- Holds a drone's deck 22 mm above its floor plate, at one of four places.
- An M3 screw comes up through the floor and reaches 5 mm into the part. It also clamps an arm and is tightened to 0.6 N m.
- Another M3 screw comes down through the deck and reaches 5.5 mm in.
- The fitter must be able to stop the part turning while the lower screw is driven.
- A springy ring is pushed over it and grips at three points, 120° apart, 2.5 mm from the axis.
- The deck's battery pulls 32 N in all.
- Vibration and damp. 2,000 a year.

The tightening torque, not the battery, sizes this part. At 0.6 N m an M3 screw pulls with roughly 0.6 / (0.2 × 0.003) = 1,000 N. If half the thread's cylinder bears over 5 mm, the shear is 1,000 / (π × 3 × 5 / 2) = 42 MPa, which 6061-T6 bears easily.

I turn it from hexagon bar, 5 across flats. The bar's own flats take a spanner and the ring's three grips, so nothing needs milling. They leave 1 mm of wall outside the M3 thread.

Each end is tapped 8 deep, more than either screw reaches, so both heads seat before the screws run out of thread. The 2.5 bore goes right through. The corners are chamfered at 30° at both ends, and the part is anodised black.

The model, in OpenSCAD:

```openscad
// Standoff.

$fn = 96;

STANDOFF_AF = 5;  // hexagon bar, for a spanner
STANDOFF_L = 22;
M3 = 3;
PITCH = 0.5;
EDGE_BREAK = 0.3;
POST_THREAD_L = 8;
POST_CHAMFER_ANGLE = 30;
eps = 0.01;

module across_flats(size) {
    circle(r = size / 2 / cos(30), $fn = 6);
}

module post(flats, length, thread) {
    r = flats / 2;
    drop = r * tan(POST_CHAMFER_ANGLE);

    difference() {
        intersection() {
            linear_extrude(length) across_flats(flats);
            rotate_extrude()
                polygon([
                    [0, 0],
                    [r - EDGE_BREAK / 2, 0],
                    [flats - EDGE_BREAK / 2, drop],
                    [flats - EDGE_BREAK / 2, length - drop],
                    [r - EDGE_BREAK / 2, length],
                    [0, length]
                ]);
        }
        translate([0, 0, -eps])
            cylinder(d = thread - PITCH, h = length + 2 * eps);
        for (z = [-eps, length - POST_THREAD_L])
            translate([0, 0, z])
                cylinder(d = thread, h = POST_THREAD_L + eps);
    }
}

post(STANDOFF_AF, STANDOFF_L, M3);
```
